A robot makes mist in a box with a shallow bath. This part is the bath's bottom and stands on a metal shelf.

Datum: centre of the bath, in plan; y to the rear.
- Walls: 4 mm polypropylene, 140 × 130 inside with 12 mm corners, to be welded on.
- Atomiser: 99 diameter, standing on the bottom. Its 54 mm heat sink must hang through into the air below. Four M4 threads in its underside on a 72 circle; an O-ring of 2 mm cord, 86 inside, seals round them.
- A 20 mm polypropylene overflow pipe at (−54, −49) and a 10 mm inlet barb at (54, 49), both welded in from below.
- Shelf: four M4 clearance holes at x ±55, y ±79, screwed from beneath. It has round openings, 88 under the atomiser, 34 round the pipe and 20 round the barb.
- Room: x ±84, y −100 to 90.
- Holds 67 mm of disinfectant without leaking.

Since the walls are polypropylene and welded on, the floor must be too. It is routed from 8 mm plate, which holds threads and grooves without a mould.

- A groove 5 wide and 2 deep locates the 4 mm wall for welding.
- The heat sink passes a 56 mm hole. Round it lies an O-ring groove 1.5 deep, which squeezes the 2 mm cord by a quarter. The four atomiser screws pass inside this ring, so their holes stay dry.
- The pipe's hole is 20.4 mm and the barb's 10.2 mm. They sit in opposite corners, outside the atomiser.
- The plate measures 164 × 176. It reaches beyond the walls at front and rear, so that the four M4 threads for the shelf lie outside the bath and cannot leak.

The model, in FreeCAD:

```python
"""Chamber floor."""

import math
import FreeCAD as App
import Part
from FreeCAD import Vector

SIDES = (1, -1)
MIDDLE = [(0, 0)]


def pairs(*points):
    """Each point, and its mirror image across x = 0."""
    return [(side * x, y) for x, y in points for side in SIDES]


def corners(x, y):
    return pairs((x, -y), (x, y))


def circle_of(radius, count, start=0):
    angles = [math.radians(start + 360 * k / count) for k in range(count)]
    return [(radius * math.cos(a), radius * math.sin(a)) for a in angles]


CLEAR = {3: 3.4, 4: 4.5, 5: 5.5, 6: 6.6, 8: 9}
CORD = 2
CHAMBER, CHAMBER_R, CHAMBER_WALL = (140, 130, 180), 12, 4
FLOOR_SIZE, FLOOR_R, FLOOR_T, FLOOR_SCREWS, GROOVE_W, GROOVE_DEPTH = (164, 176), 12, 8, corners(55, 79), 5, 2
SINK = (54, 34)
ATOMISER_SCREWS = circle_of(36, 4, 45)
ATOMISER_RING = 86
STANDPIPE_AT = (-54, -49)
STANDPIPE_D = 20
FEED_AT = (54, 49)


def pad(size, z0, z1, r, inset=0):
    """A rectangle with round corners, from z0 to z1."""
    w, h = size[0] - 2 * inset, size[1] - 2 * inset
    box = Part.makeBox(w, h, z1 - z0, Vector(-w / 2, -h / 2, z0))
    upright = [e for e in box.Edges if abs(e.CenterOfMass.z - (z0 + z1) / 2) < 1e-6]
    return box.makeFillet(r - inset, upright)


def boss(d, z0, z1, at=MIDDLE):
    """A cylinder from z0 to z1 at each point."""
    return [Part.makeCylinder(d / 2, z1 - z0, Vector(x, y, z0)) for x, y in at]


def wall_seat(z0, z1):
    """The groove that locates the chamber's wall for welding."""
    outer, inner = [pad(CHAMBER, z0, z1, CHAMBER_R, -(CHAMBER_WALL + side * GROOVE_W) / 2) for side in SIDES]
    return outer.cut(inner)


def face_groove(d, z):
    """The ring groove of mean diameter d in the face at z."""
    wide, deep = FACE_GROOVE
    outer, inner = [boss(d + side * wide, z - deep, z)[0] for side in SIDES]
    return outer.cut(inner)


FACE_GROOVE = (3, 1.5)  # wide, deep
SINK_HOLE, STANDPIPE_SEAT, FEED_SEAT = SINK[0] + 2, STANDPIPE_D + 0.4, 10.2

mean = ATOMISER_RING + CORD
part = pad(FLOOR_SIZE, 0, FLOOR_T, FLOOR_R)
part = part.cut(wall_seat(FLOOR_T - GROOVE_DEPTH, FLOOR_T))
part = part.cut(face_groove(mean, FLOOR_T))

holes = boss(SINK_HOLE, 0, FLOOR_T)
holes += boss(CLEAR[4], 0, FLOOR_T, ATOMISER_SCREWS)
holes += boss(STANDPIPE_SEAT, 0, FLOOR_T, [STANDPIPE_AT])
holes += boss(FEED_SEAT, 0, FLOOR_T, [FEED_AT])
holes += boss(4, 0, FLOOR_T, FLOOR_SCREWS)

result = part.cut(holes)
Part.show(result)
```
